At each end of a lift's travel a slotted light sensor watches for a thin flag on the carriage. This part stands the sensor on the frame and lets a fitter shift its switching point by at least 1 mm up or down the travel. The frame offers a rib 10 mm wide along the travel, with M3 threads 48 mm apart. The sensor's base is 24 mm long with two M3 holes 18 mm apart, and must lie 9.3 mm above the rib for the flag to pass through the middle of its slot. The moving carriage passes 6 mm to one side of the rib's threads. Loads are only those of handling; 240 are needed a year.

The sensor's height is fixed and its place along the travel is not, so the part is a solid post with a slotted ear at each end. The post is 26 mm long and 9.3 mm high. It carries the sensor on two M3 threads 6.5 mm deep, whose drilled ends stay within the post.

The ears are 4 mm thick and bring the length to 60 mm. Their slots let the bracket slide 1.5 mm either way, and the screws lie far enough from the post for 7 mm washers to move with it. A width of 7.5 mm just carries those washers, stays on the rib, and leaves 2.25 mm to the carriage.

I mill it from 6061 bar, then tumble and chromate it. A bent sheet bracket would be lighter, but here the sensor's height comes from one milled size and can't be bent out of place by hand.

The model, in CadQuery:

```python
"""Sensor bracket. A post for a limit sensor; the slots in its ears set the switching point."""

from math import radians, tan
import cadquery as cq

PITCH = {2.5: 0.45, 3: 0.5, 4: 0.7, 5: 0.8, 8: 1, 12: 1}  # M8 and M12 are fine threads
CLEAR = {2.5: 2.9, 3: 3.4, 4: 4.5, 5: 5.5}
DRILL_POINT = 140

SPINE_T = 12
RIB_H = 18
RIB_TOP = SPINE_T + RIB_H
RAIL_SEAT_DEPTH = 1
BLOCK_H = 24
CARRIAGE_T = 10
SENSOR_W = 24
SENSOR_H = 13.4
SENSOR_PITCH = 18
FLAG_T = 2
STAND_L, STAND_W, STAND_EAR, STAND_PITCH, STAND_SLIDE = 60, 7.5, 4, 48, 3
FLAG_Y = SPINE_T - RAIL_SEAT_DEPTH + BLOCK_H + CARRIAGE_T
STAND_H = FLAG_Y + FLAG_T / 2 - SENSOR_H / 2 - RIB_TOP


def tapped(d, depth, blind=3):
    """A tapped hole down from the origin. blind: pitches of drilled hole under the thread."""
    core = d - PITCH[d]
    bottom = -depth - blind * PITCH[d]
    point = core / 2 / tan(radians(DRILL_POINT / 2))
    return (
        cq.Workplane("XZ")
        .polyline([
            (0, 0),
            (d / 2, 0),
            (d / 2, -depth),
            (core / 2, -depth),
            (core / 2, bottom),
            (0, bottom - point),
        ])
        .close()
        .revolve(360, (0, 0, 0), (0, 1, 0))
    )


# bracket screws
slots = (
    cq.Workplane("XY")
    .rarray(STAND_PITCH, 1, 2, 1)
    .slot2D(STAND_SLIDE + CLEAR[3], CLEAR[3])
    .extrude(STAND_EAR)
)

# sensor screws
thread = tapped(3, 6.5)

result = (
    cq.Workplane("XY")
    .box(STAND_L, STAND_W, STAND_EAR, centered=(True, True, False))
    .union(cq.Workplane("XY").box(SENSOR_W + 2, STAND_W, STAND_H, centered=(True, True, False)))
    .cut(slots)
    .cut(thread.translate((-SENSOR_PITCH / 2, 0, STAND_H)))
    .cut(thread.translate((SENSOR_PITCH / 2, 0, STAND_H)))
)
```
